- Job: the lower deck of a small quadcopter. It carries four rotor arms, the boards, a receiver and a buzzer.
- Datum: centre of the board pattern, x aft, y to the right, in mm.
- M3 screws from below: boards (±15.25, ±15.25); arm roots (±34.5, ±12.5) and (±26.5, ±19); 6 mm posts (-70, ±16) and (84.5, ±12.5). The arm and board screws also locate the arms.
- Two upright camera plates stand in it on tabs 7 x 2.5 mm at (-72, ±10.75).
- Receiver: foam tape 20 x 30 mm at (63, 0), turned 18 degrees.
- Buzzer: 9.6 mm across, glued on at (24.5, -33).
- Video transmitter, not in the kit: up to 22 x 24 x 8 mm, lies behind the camera on a tie through the pair of nose windows.
- Load: 7.5 N upward at each of (±72, ±88), through arms 5 mm thick. A second plate, 2.5 mm thick, lies on top of the arms.
- Dry air, frequent crashes, cheap to replace.
- 2,000 a year.

Two arms on one side bring 2 x 7.5 x 88 = 1,320 N mm to the middle line. With a 2.5 mm plate here too, the mid-planes lie 7.5 mm apart, so this plate is pulled with 176 N. Between the outermost arm screws, about 52 x 2.5 mm of it is left beside the central window: 1.4 MPa. Phenolic laminate of 2.5 mm is ample and cheap, and routing needs no tool of its own.

The screw holes are 3.1 mm, close on M3, because these screws locate the arms. The outline widens to 47 mm round the outer arm screws and narrows between them. Windows in nose, middle and tail take out weight; the nose pair also lets the transmitter's tie through.

The camera slots are 2.65 mm wide with round ends, as a cutter leaves them. The straight part is 6.5 mm long, so the 7 mm tab's corners stop in the round ends.

The buzzer lies outside the body, so it gets a 10 mm round ear on a 5.5 mm neck, which supports its whole face.

The model, in build123d:

```python
"""Bottom plate."""

import math
from build123d import *

PLATE = 2.5
FIT_HOLE = 3.1  # close holes in the lower plates and the arms: their screws locate them
NOSE_POST, TAIL_POST = (-70, 16), (84.5, 12.5)
ROOT_A, ROOT_B = (34.5, 12.5), (26.5, 19)  # the two screws of an arm's root
STACK = 30.5  # standard flight stack pattern, M3
CAMERA_BAY = 19  # standard micro FPV camera, M2 side screws
CAMERA_Y = (CAMERA_BAY + PLATE) / 2
TAB = 7
TAB_PLAY = 0.15
TAB_SLOT = (TAB - 0.5, PLATE + TAB_PLAY)  # the tab's corners stop in the round ends
TAB_LOW_X = -72
BOTTOM_EDGE = [(-75, 0, 12), (-82, 9, 3), (-80, 18, 6), (-71, 23, 6), (-61, 18, 12), (-40, 18, 6), (-31, 23.5, 4), (-22, 23.5, 4), (-13, 19, 15),
               (13, 19, 15), (22, 23.5, 3), (31, 23.5, 3), (40, 19, 10), (55, 17.5, 20), (89.5, 17.5, 5), (89.5, 8, 4), (83, 0, 8)]
BOTTOM_PAIRS = [[(-64, 4, 1.5), (-64, 13.5, 1.5), (-49, 13.5, 1.5), (-56, 4, 1.5)],
                [(57, 3, 1.5), (57, 13.5, 1.5), (67, 13.5, 1.5), (67, 3, 1.5)]]  # the rear pair
BOTTOM_MIDDLE = [[(-53, 0, 2), (-43, 12, 1.5), (-43, -12, 1.5)], [(-9, 0, 2), (0, 10, 2), (9, 0, 2), (0, -10, 2)]]  # behind the nose pair, and at the centre
BUZZER_AT = (24.5, -33)
EAR_D, EAR_NECK, EAR_BLEND = 10, 5.5, 1.5  # the bottom plate carries the buzzer on an ear


def pair(x, y):
    return [(x, -y), (x, y)]


def four(x, y):
    return pair(-x, y) + pair(x, y)


LONG_POSTS = pair(*NOSE_POST) + pair(*TAIL_POST)
SHORT_POSTS = pair(-ROOT_A[0], ROOT_A[1]) + pair(*ROOT_B)
PRESS_NUTS = pair(-ROOT_B[0], ROOT_B[1]) + pair(*ROOT_A)
STACK_HOLES = four(STACK / 2, STACK / 2)


def rounded(corners, plane=Plane.XY):
    """A face through corners (x, y, radius)."""
    with BuildSketch() as sketch:
        with BuildLine():
            Polyline(*[c[:2] for c in corners], close=True)
        make_face()
        for x, y, radius in corners:
            if radius:
                fillet(sketch.vertices().sort_by_distance((x, y, 0))[0], radius)
    face = sketch.sketch.face()
    return plane * (face if face.normal_at().Z > 0 else -face)


def flipped(corners):
    return [(x, -y, r) for x, y, r in reversed(corners)]


def whole(half):
    """Both halves of an outline that starts and ends on the middle line."""
    return [c for c in half + flipped(half[1:-1]) if c[1] or c[2]]


def windows(pairs, middle):
    return [rounded(w) for w in middle + pairs + [flipped(w) for w in pairs]]


x, y = BUZZER_AT
edge = whole(BOTTOM_EDGE)
k = min(range(len(edge)), key=lambda k: math.dist(edge[k][:2], BUZZER_AT))  # the ear's neck takes this corner's place
fore, aft, root = x - EAR_NECK / 2, x + EAR_NECK / 2, edge[k][1]
with BuildPart() as plate:
    with BuildSketch() as outline:
        add(rounded(edge[:k] + [(aft, root, EAR_BLEND), (aft, y, 0), (fore, y, 0), (fore, root, EAR_BLEND)] + edge[k + 1:]))
        with Locations(BUZZER_AT):
            Circle(EAR_D / 2)
        fillet([outline.vertices().sort_by_distance((side, y + EAR_D / 2, 0))[0] for side in (fore, aft)], EAR_BLEND)
    extrude(amount=PLATE)
    extrude(windows(BOTTOM_PAIRS, BOTTOM_MIDDLE), PLATE, mode=Mode.SUBTRACT)
    with BuildSketch():
        with Locations(LONG_POSTS + SHORT_POSTS + PRESS_NUTS + STACK_HOLES):
            Circle(FIT_HOLE / 2)
        with Locations(pair(TAB_LOW_X, CAMERA_Y)):
            SlotCenterToCenter(*TAB_SLOT)
    extrude(amount=PLATE, mode=Mode.SUBTRACT)

result = plate.part
```
